Two opposite corners of a mobile robot's lower body need a rounded cap between the side and end skirts. It takes scuffs; scanners stop the machine before a real collision. Datum, in mm: centre of the corner's curve, x and y outward, heights from the floor.

- Deck: top at 160, 5 thick, edges at x = 16 and y = 16, M4 threads at (−6, 8) and (6, −6).
- Skirts: outer faces 62 from the centre, ending at the centre lines; their hidden rims lie 22 from the centre and are 2.1 longer.
- Skirt rims span heights 146 to 180.
- Scanner light crosses at 188.
- The cover above has a radius of 70.
- Screws go in from above.
- 600 a year, one design for both corners.

The cap combines a round wall, a thin top and two deep screw seats. Injection moulding makes all of these in one piece, and one mould serves both corners. ABS takes scuffs well.

The outer radius is 64 mm, trimmed to a small flat at 63.7 mm beside each skirt, so it stands up to 1.7 mm proud of the skirts and takes the rub first, yet stays inside the cover. It reaches from 143 to 183 mm, past the skirts' rims above and below and 5 mm under the scanners' light.

A tongue reaches inward over the deck behind the skirts, 3.3 mm from their rims. It carries two bosses that stand on the deck, each with a 3 mm floor and a well for an M4 head. Walls are 3 mm, and 2.2 mm round the wells. The round wall narrows by 1.5 mm toward the top and the cut sides have 2° of draft, so the part leaves the mould.

CAD program (build123d, mm):

```python
"""Corner bumper."""

import math
from functools import cache
from build123d import *

SHELL_T = 3
BUMPER_R, BUMPER_Z, BUMPER_BOSSES = 64, (143, 183), ((-6, 8), (6, -6))
PLATE_Z = 155
PLATE_T = 5
DECK = PLATE_Z + PLATE_T
CLEAR = {3: 3.4, 4: 4.5, 5: 5.5, 6: 6.6, 8: 9, 12: 13}
ON = (Align.CENTER, Align.CENTER, Align.MIN)


def way(frame, x=0, y=0, z=0):
    return [round(v, 6) for v in (frame * Pos(x, y, z)).position - frame.position]


def outline(points, plane=Plane.XY):
    """A sketch through corners (x, y) or (x, y, radius)."""
    with BuildSketch() as sketch:
        with BuildLine():
            Polyline(*[p[:2] for p in points], close=True)
        make_face()
        for p in points:
            if len(p) > 2:
                fillet(sketch.vertices().sort_by_distance(p[:2])[0], p[2])
    return plane * sketch.sketch


def spin(profile, frame=Location(), mode=Mode.ADD, arc=360):
    """Revolves a profile (r, z) about the frame's z."""
    revolve(frame * outline(profile, Plane.XZ), Axis(frame.position, way(frame, z=1)), arc, mode=mode)


def disc(d, z0, z1, spots=((0, 0),), mode=Mode.ADD):
    with Locations(*[(x, y, z0) for x, y in spots]):
        Cylinder(d / 2, z1 - z0, align=ON, mode=mode)


def inset(points, by):
    """An anticlockwise outline moved inward, with its corner radii kept concentric."""
    moved = []
    for before, p, after in zip(points[-1:] + points[:-1], points, points[1:] + points[:1]):
        a, b = (Vector(p[:2]) - Vector(before[:2])).normalized(), (Vector(after[:2]) - Vector(p[:2])).normalized()
        q = Vector(p[:2]) + Vector(-a.Y - b.Y, a.X + b.X) * (by / (1 + a.dot(b)))
        moved.append((q.X, q.Y, *(r - by * math.copysign(1, a.cross(b).Z) for r in p[2:])))
    return moved


def drafted(points, z0, z1, degrees, mode=Mode.ADD):
    """A prism that has the outline at z0 and narrows by the draft toward z1."""
    narrow = inset(points, abs(z1 - z0) * math.tan(math.radians(degrees)))
    loft([outline(points, Plane.XY.offset(z0)), outline(narrow, Plane.XY.offset(z1))], ruled=True, mode=mode)


def bumper_room():
    low, top = BUMPER_Z
    with BuildPart() as room:
        spin([(0, low), (BUMPER_R - SHELL_T, low), (BUMPER_R - SHELL_T - 1.5, top - SHELL_T, 3), (0, top - SHELL_T)])
        with Locations(*[(x, y, DECK) for x, y in BUMPER_BOSSES]):
            Cone(6.2, 6.8, top - DECK, align=ON, mode=Mode.SUBTRACT)
    return room.part


def bumper_skin():
    (low, top), land = BUMPER_Z, BUMPER_R - 0.3
    with BuildPart() as skin:
        spin([(0, low), (BUMPER_R, low), (BUMPER_R - 1.5, top, 6), (0, top)], Rot(0, 0, 180))
        drafted([(-17, -17, 8), (20, -17, 4), (20, 2.2), (land, 2.2), (land, land), (2.2, land), (2.2, 20), (-17, 20, 4)], low, top + 1, 2, Mode.INTERSECT)
        with Locations(*[(x, y, DECK + SHELL_T) for x, y in BUMPER_BOSSES]):
            Cone(4.1, 4.7, top - DECK, align=ON, mode=Mode.SUBTRACT)
        disc(CLEAR[4], DECK, DECK + SHELL_T, BUMPER_BOSSES, Mode.SUBTRACT)
    return skin.part


@cache
def make_corner_bumper():
    skin, room = bumper_skin(), bumper_room()
    with BuildPart() as bumper:
        add(skin)
        add(room, mode=Mode.SUBTRACT)
    return bumper.part


result = make_corner_bumper()
```
